- Job: carry the front edge of the sheet-metal floor under a withdrawable circuit breaker, in a switchboard section 762 mm wide.
- Datum: section's left side x = 0, frame's front y = 0, underside of the floor z = 0.
- The front posts offer flat inner faces at x 3 and x 759.
- The floor's front lip and its bend take up y 0 to 4. A latch strip stands at y 29, near the right post. Tapping screws 6.3 mm thick come through the floor at y 14 and reach down to z -11.
- Below lies a terminal room 104 mm high, which is wired from the front. At least 60 mm of that height must stay open.
- Load: a 110 kg breaker drawn out on its rails, its weight taken at y -225, with the floor held down at y 390. That gives 1.08 kN x (390 + 225)/(390 - 23) = 1.8 kN down at about y 23. Take it at mid-span.
- Indoors; 1,000 a year.

The drawn-out breaker puts 1.8 kN on a floor edge that spans 756 mm between the posts. At mid-span that is 1.8 x 756/4 = 340 N m.

I use a 40 x 10 mm flat bar of S235 on edge, sawn to length and welded to both posts. Its section modulus is 10 x 40²/6 = 2,670 mm³, so the stress is 128 MPa against a yield of 235 MPa, and it sags about 1.5 mm. The same bar laid flat would reach about 510 MPa, and at 40 mm wide it wouldn't fit the 25 mm between the floor's lip and the latch strip.

The bar lies at y 18 to 28, 1 mm ahead of the strip and 0.85 mm behind the screws. Its 40 mm depth leaves 64 mm of the terminal room open below. It needs no holes, since the floor is welded to its top edge.

The model, in build123d:

```python
"""Floor beam."""

from build123d import *

WIDE = 762
FRAME = 3
BEAM_Y, BEAM_HIGH = (18, 28), 40


def rect(a0, a1, b0, b1, radius=0):
    with BuildSketch() as sketch:
        with Locations(((a0 + a1) / 2, (b0 + b1) / 2)):
            if radius:
                RectangleRounded(abs(a1 - a0), abs(b1 - b0), radius)
            else:
                Rectangle(abs(a1 - a0), abs(b1 - b0))
    return sketch.sketch


def pad(sketch, axis, start, end, draft=0, mode=Mode.ADD, rounded=0):
    """Extrudes a sketch along an axis; with draft it narrows toward the end, whose edges may be rounded."""
    plane = {"x": Plane.YZ.offset(start), "y": Plane.XZ.offset(-start), "z": Plane.XY.offset(start)}[axis]
    solid = extrude(sketch, abs(end - start), dir=(0, 0, 1), taper=draft, mode=Mode.PRIVATE)
    if rounded:
        solid = solid.fillet(rounded, solid.edges().group_by(Axis.Z)[-1])
    if (end < start) != (axis == "y"):
        solid = mirror(solid, Plane.XY, mode=Mode.PRIVATE)
    add(plane * solid, mode=mode)


# Carries the front edge of a breaker's floor
(front, back), high = BEAM_Y, BEAM_HIGH
with BuildPart() as part:
    pad(rect(front, back, -high, 0), "x", FRAME, WIDE - FRAME)

result = part.part
```
